- Carries the foot of a patient lift's vertical screw, and its motor. 100 a year.
- Datum: screw axis; heights from the thrust bearing's top face; y runs backward.
- Bearing 32 mm across, 16 mm high, on a ring load cell 32 mm across, 22 mm in the bore and 8 mm high, whose lead leaves backward. Screw pulley: top 29 mm down, with a 17 mm spacer from there up to the bearing.
- Hangs from four 16 mm posts with M8 threads, x ±31, y 47.5 and 225.5, ends 14 mm down.
- Motor at y 120, face 14 mm down: 36 mm spigot, four M5 on 52 mm, 12 mm shaft pointing down. It must shift 3 mm to tension a belt.
- Guard channels close round an 80 × 46 mm block at the screw: M4 at y ±13, 7 mm down.
- M4 for a belt guard below (x ±32, y 78) and a sensor bracket above (x 12, y 52 and 70).
- Screw load: 3.6 kN down at most; it can also pull up.
- Bottom stop of the lift: two M6 screw heads under the screw's nut, 10 mm across at x ±24, y 0, land on this part level with the bearing's top. The nut's flange then stands 6 mm above it.

The screw stands 47.5 mm outside the nearest posts, so the plate is a cantilever: 3.6 kN × 47.5 mm = 171 Nm. At 14 mm thick and 80 mm wide, less two 9 mm holes, that gives 84 MPa. The sections at the motor and the rear window come to roughly 90 MPa, against some 275 MPa of yield for 6061-T6.

Bearing and load cell need 24 mm of depth, more than the plate has. I leave a 14 mm boss standing round the screw, which also closes the guard's end and takes its threads. A 4 mm floor stays under the cell, and a 7 mm groove leads its wire out. Two M5 threads beside the bore take washers that keep the bearing down when the screw pulls up.

The motor's recess and screw holes are slots 3 mm longer than wide, for the belt. A window behind the motor saves mass. The piece is milled from both sides, so that seat and boss come from one block, and anodised with the seats masked.

The part in CadQuery (millimetres):

```python
"""Lift plate. Hangs on four posts. The screw's 3201 thrust bearing stands in it on a load cell; the gearmotor sits in slots that tension the belt.

The piece's origin lies on the screw's axis in the plate's underside, 28 mm below the bearing's top face; Y runs backward and Z up.
"""

import math
import cadquery as cq

CROSS_YS = (47.5, 225.5)
THRUST_H = 16
CELL_H = 8
CELL_GROOVE = 7
LIFT_PLATE_T = 14
LIFT_BOSS_H = 14
LIFT_BOLT_X = 31
MOTOR_Y = 120
MOTOR_PCD = 52
MOTOR_SINK = 6
BELT_TAKE_UP = 3
GUARD_SCREWS = [(-32, 78), (32, 78)]
COLUMN_X = 40
COLUMN_Y = 23
COLUMN_SCREW_Y = 13
SENSOR_X = 12
PITCH = {3: 0.5, 4: 0.7, 5: 0.8, 6: 1, 8: 1.25, 10: 1.5, 12: 1.75}
CLEAR = {3: 3.4, 4: 4.5, 5: 5.5, 6: 6.6, 8: 9}
SIDES = (1, -1)


def circle_of(pcd, count, start):
    return [on_circle(pcd, start + k * 360 / count) for k in range(count)]


def on_circle(pcd, angle):
    return (pcd / 2 * math.cos(math.radians(angle)), pcd / 2 * math.sin(math.radians(angle)))


def holes(plane, points, d, depth):
    return plane.pushPoints(points).circle(d / 2).extrude(depth)


def tapped(body, plane, points, m, depth):
    """Blind threads, each with its tap drill two pitches deeper."""
    drill_depth = depth + math.copysign(2 * PITCH[m], depth)
    return body.cut(holes(plane, points, m, depth)).cut(
        holes(plane, points, round(m - PITCH[m], 1), drill_depth)
    )


def rounded(us, vs, radius, z, height):
    return (
        level(z)
        .center(sum(us) / 2, sum(vs) / 2)
        .rect(us[1] - us[0], vs[1] - vs[0])
        .extrude(height)
        .edges("|Z")
        .fillet(radius)
    )


def slots(plane, centres, length, width, depth):
    return plane.pushPoints(centres).slot2D(length, width, 90).extrude(depth)


def level(z):
    return cq.Workplane("XY", origin=(0, 0, z))


LOWER_SENSOR_SCREWS = [(SENSOR_X, y) for y in (52, 70)]
MOTOR_SCREWS = [(x, MOTOR_Y + y) for x, y in circle_of(MOTOR_PCD, 4, 0)]
LIFT_BOLTS = [(s * LIFT_BOLT_X, y) for y in CROSS_YS for s in SIDES]
KEEPERS = circle_of(43, 2, 35)

top, crown = LIFT_PLATE_T, LIFT_PLATE_T + LIFT_BOSS_H
piece = rounded((-COLUMN_X, COLUMN_X), (-COLUMN_Y, CROSS_YS[1] + 10), 4, 0, top)

# A block that closes one end of the screw guard, tapped for it.
piece = piece.union(rounded((-COLUMN_X, COLUMN_X), (-COLUMN_Y, COLUMN_Y), 4, top, LIFT_BOSS_H))
for s in SIDES:
    side = cq.Workplane("YZ", origin=(s * COLUMN_X, 0, 0))
    piece = tapped(piece, side, [(t * COLUMN_SCREW_Y, crown - LIFT_BOSS_H / 2) for t in SIDES], 4, -s * 9)

# Bearing seat with a lead-in chamfer.
floor = crown - THRUST_H - CELL_H
seat = (
    cq.Workplane("XZ")
    .polyline([(0, floor), (16, floor), (16, crown - 0.5), (16.5, crown), (0, crown)])
    .close()
    .revolve(360, (0, 0), (0, 1))
)
piece = piece.cut(seat)
piece = piece.cut(holes(level(0), [(0, 0), (0, MOTOR_Y)], 20, top))
piece = piece.cut(slots(level(crown), [(0, 26)], 32, CELL_GROOVE, 1 - THRUST_H - CELL_H))
piece = tapped(piece, level(crown), KEEPERS, 5, -9)

piece = piece.cut(slots(level(top), [(0, MOTOR_Y)], 36.1 + BELT_TAKE_UP, 36.1, -4))
piece = piece.cut(slots(level(0), MOTOR_SCREWS, CLEAR[5] + BELT_TAKE_UP, CLEAR[5], top))
piece = piece.cut(slots(level(0), MOTOR_SCREWS, 10 + BELT_TAKE_UP, 10, MOTOR_SINK))

piece = piece.cut(holes(level(0), LIFT_BOLTS, CLEAR[8], top))
piece = tapped(piece, level(0), GUARD_SCREWS, 4, 9)
piece = tapped(piece, level(top), LOWER_SENSOR_SCREWS, 4, -9)

window = (
    level(0)
    .polyline([(-30, 158), (30, 158), (30, 206), (14, 226), (-14, 226), (-30, 206)])
    .close()
    .extrude(top)
    .edges("|Z")
    .fillet(9)
)
piece = piece.cut(window)

result = piece
```
